A vacuum bottle needs a closure at its fixed end, joining a copper terminal to the sealing ring on the insulator. Take the closure's outer flat face as datum, with heights towards the vacuum.

- The terminal, 34 mm across, passes through the middle. Its 42 mm flange is brazed against the inside of the closure.
- The sealing ring's face is at 8.5 mm. A centring radius on it ends at 54.2 mm diameter; the flat beyond runs to 61.5 mm.
- All joints are brazed in one furnace pass at about 800 °C. Copper, closure and ring then shrink by different amounts, and the seals must survive.
- A side push on the bottle puts 11.7 N·m between terminal and ring. Air presses with 1 bar.
- Sheet comes in stock gauges. Yearly need: 30,000.

A shallow drawn cup joins the two diameters in one piece. I use 304L, which draws well and stays non-magnetic round the current.

The sheet is 0.91 mm thick. A thick rim would load the seal as it cools; this one can bend. The cup is 56 mm outside, which makes the rim's bore 54.2 mm, so the ring's centring radius guides it. The rim is lapped flat for the braze.

The 34.1 mm hole leaves 0.1 mm on diameter for the terminal. The outer corner radius is 5.5 mm, so the flat floor ends at 45 mm diameter, only 1.5 mm beyond the copper flange. That leaves little unsupported flat to bend under the side push, though this load still needs a test.

The cup is blanked, drawn, pierced and trimmed, with the hole made after drawing so that it stays round.

The model, in build123d:

```python
"""Fixed cap."""

from build123d import *

CAP_D = 56
CAP_H = 8.5
FIXED_CAP_R = 5.5
CAP_T = 0.91  # thin, so that the rims give as the seals cool
BRAZE_GAP = 0.1  # on the diameter
TERMINAL_D = 34


def drawn(line, radii, thickness):
    """A round sheet piece: one face as (r, z) corners with their radii; the metal lies to its left."""
    with BuildPart() as shell:
        with BuildSketch(Plane.XZ):
            with BuildLine():
                FilletPolyline(*line, radius=radii)
                offset(amount=thickness, side=Side.LEFT)
            make_face()
        revolve(axis=Axis.Z)
    return shell.part


FIXED_CAP = [((TERMINAL_D + BRAZE_GAP) / 2, 0), (CAP_D / 2, 0), (CAP_D / 2, CAP_H)], [FIXED_CAP_R], CAP_T

result = drawn(*FIXED_CAP)
```
